This arm joins three things in a leaf meter: a slide block, the strip that lifts it and the lamp head in front. Datum: its underside, above the block's centre, x forward.
- The block has a channel 16.05 wide and 14 long, centred on x = 0. Two M3 cap screws pass down at x = ±3.5.
- The lifting strip is 3 mm steel, upright on the middle plane. Its foot is 9 high, from x = −28 to −9, with M3 screws at x = −23 and −13, z = 4.5. It is fitted from the −y side and must end up square.
- The lamp head has a tongue 8 wide that starts at x = 8. It slides on from the front, onto a 3 mm m6 dowel at x = 11.5, and is held by one M3 screw at x = 22.5, both crosswise at z = 4.5.

The leaf pushes the head up with 20 N at x = 74; the strip lifts with up to 36 N. End before x = 30. Outdoors; 30 a year.

The head must come off with one screw and return to the same place, so the front is a fork. Its slot is 8.1 mm wide, with a chamfered mouth. The dowel is pressed into a hole reamed to 2.98 mm, and the screw pulls the prongs onto the tongue.

The bar is 54.5 × 16 × 9 mm. Bending is worst at the fork's root: 20 N × 66 mm on two prongs of 3.95 × 9 mm gives about 12 MPa, which is little for 6061-T6 aluminium, which yields near 275 MPa.

At the rear an open rebate takes away the near side and leaves a cheek 6.5 mm thick. The strip lies on it, and two M3 screws thread into it. The rebate's shoulder at x = −9 sets the strip square. Counterbores 3 mm deep let in the block's screw heads. Milling from above and from one side reaches everything; the part is then anodised with the dowel hole plugged, as the film would narrow it by about 0.01 mm.

The part in CadQuery (millimetres):

```python
"""Head fitting. The arm from the carriage to the lamp head: rebated for the lifting strip, forked for the head's tongue."""

import cadquery as cq

ROD_X = 76
ARM_X = (48, 102.5)
ARM_HALF = 8
ARM_THICK = 9
ARM_SCREWS = (ROD_X - 3.5, ROD_X + 3.5)
STRIP_THICK = 3
STRIP_SCREWS = (53, 63)
STRIP_HEEL = 67
HEAD_DOWEL_X, HEAD_SCREW_X, TONGUE_X, TONGUE_HALF, FORK_MOUTH = 87.5, 98.5, 84, 4, 0.8  # the head's tongue slides onto a dowel and is held by one screw
DOWEL_HOLE = 2.98  # reamed under size, a press fit for the m6 dowel
CLEAR = {2: 2.2, 2.5: 2.8, 3: 3.4, 4: 4.5, 5: 5.5}

CARRIAGE_SCREWS = [(x - ROD_X, 0) for x in ARM_SCREWS]
FORK_HALF = TONGUE_HALF + 0.05
ARM_END = ARM_X[1] - ROD_X
FITTING_COUNTERBORE = (6, 3)

top = cq.Workplane("XY", origin=(0, 0, ARM_THICK))
middle = cq.Workplane("XZ", origin=(0, 0, ARM_THICK / 2))

head_fork = (
    cq.Workplane("XY", origin=(TONGUE_X - ROD_X, 0, 0))
    .box(ARM_X[1] - TONGUE_X + 5, 2 * FORK_HALF, ARM_THICK, centered=(False, True, False))
    .edges("|Z")
    .edges("<X")
    .fillet(2.05)
)

strip_rebate = cq.Workplane("XY", origin=(ARM_X[0] - ROD_X, -ARM_HALF, 0)).box(
    STRIP_HEEL - ARM_X[0], ARM_HALF + STRIP_THICK / 2, ARM_THICK, centered=False
)

fitting = (
    cq.Workplane("XY", origin=(ARM_X[0] - ROD_X, 0, 0))
    .box(ARM_X[1] - ARM_X[0], 2 * ARM_HALF, ARM_THICK, centered=(False, True, False))
    .edges("|Z")
    .fillet(0.5)
    .cut(head_fork)
    # the mouth of the fork
    .edges(cq.selectors.BoxSelector((ARM_END - 0.1, -FORK_HALF - 0.1, 0), (ARM_END + 0.1, FORK_HALF + 0.1, ARM_THICK)))
    .chamfer(FORK_MOUTH)
    .cut(strip_rebate)
)

# head dowel
fitting = (
    fitting.copyWorkplane(middle)
    .center(HEAD_DOWEL_X - ROD_X, 0)
    .circle(DOWEL_HOLE / 2)
    .extrude(ARM_HALF, both=True, combine="cut")
)

# head screw: clearance on the near side, 3 mm on the far side with the strip screws
fitting = (
    fitting.copyWorkplane(middle)
    .pushPoints([(HEAD_SCREW_X - ROD_X, 0)])
    .circle(CLEAR[3] / 2)
    .cutBlind(ARM_HALF)
    .copyWorkplane(middle)
    .pushPoints([(x - ROD_X, 0) for x in (*STRIP_SCREWS, HEAD_SCREW_X)])
    .circle(3 / 2)
    .cutBlind(-ARM_HALF)
)

# carriage screws
fitting = fitting.copyWorkplane(top).pushPoints(CARRIAGE_SCREWS).cboreHole(CLEAR[3], *FITTING_COUNTERBORE)

result = fitting
```
